- The pin stops a robot joint when power fails: a coil spring lifts it into the path of a steel star on the motor shaft.
- It slides in a hardened bush of 6 mm bore, 10 mm long. Datum: the bush's upper end.
- Released, the pin's top lies level with the datum. Set, it stands 2.5 mm higher. The star turns between 0.5 and 2.5 mm above the datum.
- The spring is 4 mm across and stands on a floor 10.5 mm below the datum. It must be 7 mm long with the pin released.
- A solenoid's 2 mm rod pushes on the pin's top.
- The star strikes with up to 290 N, sideways, at any time in the joint's life.
- Dry, enclosed. 9,000 a year.

A sideways blow just above a close guide asks for a hard, smooth pin that can't tilt. It is turned from C45 bar, hardened to 48 HRC and ground to 5.96 mm, which leaves 0.04 mm in the bush.

At 10 mm it is as long as the bush. Raised by 2.5 mm, it still has 7.5 mm in the guide.

The spring stands inside the pin, in a 4.2 mm well that opens downward, so it needs no room below the bush's 10 mm beyond half a millimetre. The well is 6.5 mm deep and leaves 3.5 mm of solid crown. With the pin set, the crown begins 1 mm below the bush's mouth, so the section that takes the blow is solid. There 290 N, 1.5 mm above the guide, bend it with only 21 MPa.

The top edge has a 0.2 mm chamfer, the foot 0.3 mm.

The model, in CadQuery:

```python
"""Brake pin, drawn released: the datum, the bush's upper end, lies at z = 3.5."""

import cadquery as cq

PLAY = 0.02  # off the radius of a spigot
WHEEL_AT = 4
PIN_R = 3
PIN_LENGTH = 10
PIN_TOP = WHEEL_AT - 0.5
GUIDE = 10
SPRING_D = 4
SPRING_FITTED = 7
SPRING_FOOT = PIN_TOP - GUIDE - 0.5


def brake_pin():
    """A hardened cup over its spring; the wheel strikes it 1.5 above the guide"""
    foot, r, well, roof = PIN_TOP - PIN_LENGTH, PIN_R - PLAY, SPRING_D / 2 + 0.1, SPRING_FOOT + SPRING_FITTED
    return (
        cq.Workplane("XY", origin=(0, 0, foot))
        .circle(r)
        .extrude(PIN_LENGTH)
        .faces("<Z")
        .edges()
        .chamfer(0.3)
        .faces(">Z")
        .edges()
        .chamfer(0.2)
        .faces("<Z")
        .workplane()
        .hole(2 * well, roof - foot)
    )


result = brake_pin()
```
